- Gives a robot's lift-gear mount a true seat on a welded frame.
- Heights are from the floor. The seat is on the front of a vertical 6 mm steel bulkhead, whose top edge is at 174 mm.
- The gear mount is 16 mm thick and stands edge-on to the bulkhead from 36 mm upward. Its back must end up 5 mm in front of the bulkhead.
- Three M8 screws come through the bulkhead into the mount, in one vertical line, at 46, 63 and 161 mm.
- The gears twist the mount with up to 430 N m, which tries to tip it off the bulkhead.
- Welding leaves the bulkhead neither flat nor square enough for gears.
- One per robot, 1,000 a year.

The frame can only be made true after it is welded, and a 6 mm bulkhead has no metal to spare for that. A separate pad brings it. I cut it from 8 mm S355 plate, weld it on, and then face it down to 5 mm in the same set-up that bores the shaft seats in the rails. The 3 mm of stock absorb the welding distortion.

The pad is 26 mm wide, 5 mm more than the mount on each side, so the mount's foot bears across its full thickness. It runs from 33 mm up to the bulkhead's top edge, 141 mm in all. That length gives the mount a long base: tipping about the upper edge, 430 N m pulls the two lower screws with about 430 / 0.12 / 2 = 1.8 kN each.

Three 9 mm holes let the M8 screws pass with some freedom for adjustment. The corners are rounded to 4 mm.

The part in OpenSCAD (millimetres):

```openscad
// Mount pad. x runs across the robot from the mount's middle, y is the height from the floor; z = 0 lies on the bulkhead.

$fn = 96;

BULKHEAD_TOP = 174;
MOUNT_T = 16;
MOUNT_BOLT_Z = [46, 63, 161];
MOUNT_PAD_T = 5;
CLEAR_HOLE_8 = 9;

MOUNT_LOW = 36;
MOUNT_PAD_W = MOUNT_T + 10;
CORNER_R = 4;

// Round holes as a sketch of their own, to be added or cut.
module holes(points, d) {
    for (p = points)
        translate(p) circle(d = d);
}

module pad() {
    linear_extrude(MOUNT_PAD_T)
        difference() {
            translate([-MOUNT_PAD_W / 2, MOUNT_LOW - 3])
                offset(r = CORNER_R) offset(delta = -CORNER_R)
                    square([MOUNT_PAD_W, BULKHEAD_TOP - MOUNT_LOW + 3]);
            holes([for (z = MOUNT_BOLT_Z) [0, z]], CLEAR_HOLE_8);
        }
}

pad();
```
